Trays slide on and off the moving table of our shaking incubator by hand. We need the side guide that keeps a tray straight on its way; there is one at each side, and a single design should serve both.

Measure from the table's top face and centre. The tray is 850 mm wide, 470 mm deep and 5 mm thick, with its underside 4.5 mm above the table. Cones at the rear fix its final position, so the guide only steers. The table reaches 235 mm to the front and 245 mm to the rear. It swings 12.5 mm to every side past door parts, so nothing may stand further than 440 mm from the centre line.

A tray taken out for cleaning is pushed back in from the front, not always straight, with up to 40 N. The guide runs wet at times, without grease, is wiped with 70% ethanol and sees 65 °C. Yearly need: 2,400.

The tray should slide along the guide without grease, in ethanol and at 65 °C. Acetal does that, and a plain bar needs no mould, so the guide is sawn from stock.

- **Section, 12 × 10 mm.** The tray's edge lies 4.5 to 9.5 mm above the table, so a 10 mm height covers all of it. The outer face is 437.5 mm from the centre line, inside the 440 mm limit.
- **Play, 0.5 mm a side.** The tray is kept straight, yet the cones can still set its final place.
- **Length, 460 mm,** nearly that of the tray.
- **Ends cut at 45°.** Each slope crosses the full 12 mm width and leads in a tray that arrives off centre.
- **Symmetry.** Both ends and the screw spacing are alike, so the same piece, turned round, fits the other side.

Three countersunk M4 screws, 200 mm apart, hold it, with no heads standing up to catch a tray or a cloth.

Only the middle screw fixes the bar lengthways, because acetal grows more than the aluminium table: from 20 to 65 °C by about 0.8 mm over each 200 mm between screws (200 × 45 × 0.000086). In three round holes the heads would pin the bar; it could then bow sideways and use up the 0.5 mm play, so that the tray jams. The two outer holes and their countersinks are therefore slots that reach 1.5 mm further each way along the bar. Their sloping sides still hold it sideways. The outer screws are only snug, so that the bar can slide under their heads, and are held by threadlocker.

CAD program (build123d, mm):

```python
"""Guide, as it stands on the right; its short face looks toward the tray.
The origin is the middle of its underside, on the table's top face and 431.5 mm to the right of the table's centre."""

from build123d import *

GUIDE_W, GUIDE_H, GUIDE_L, GUIDE_SCREW_Y = 12, 10, 460, (-200, 0, 200)
GUIDE_SLIP = 1.5  # the outer holes reach this much further each way, as acetal outgrows the table


def on(plane, spots):
    return [plane.location * Pos(p) for p in spots]


def sunk(plane, spots, m):
    """Clearance holes for ISO 10642 screws whose heads lie flush in the plane."""
    with Locations(*on(plane, spots)):
        CounterSinkHole(0.55 * m, 1.12 * m, counter_sink_angle=90)


def sunk_slots(plane, spots, m, slip):
    """The same holes, drawn out by slip each way along y."""
    hole, head = 1.1 * m, 2.24 * m
    for spot in spots:
        outlines = []
        for z, wide in ((0, head), ((hole - head) / 2, hole)):
            with BuildSketch(plane.offset(z)) as outline:
                with Locations(spot):
                    SlotCenterToCenter(2 * slip, wide, rotation=90)
            outlines.append(outline.sketch)
        loft(outlines, mode=Mode.SUBTRACT)
        extrude(outlines[1], GUIDE_H, both=True, mode=Mode.SUBTRACT)


length = GUIDE_L
high = GUIDE_H
screws = GUIDE_SCREW_Y

x, y = GUIDE_W / 2, length / 2
with BuildPart() as guide:
    with BuildSketch():
        Polygon((-x, GUIDE_W - y), (x, -y), (x, y), (-x, y - GUIDE_W), align=None)  # the mitres lead the tray in
    extrude(amount=high)
    sunk(Plane.XY.offset(high), [(0, y) for y in screws if y == 0], 4)
    sunk_slots(Plane.XY.offset(high), [(0, y) for y in screws if y != 0], 4, GUIDE_SLIP)  # screws only snug, with threadlocker

result = guide.part
```
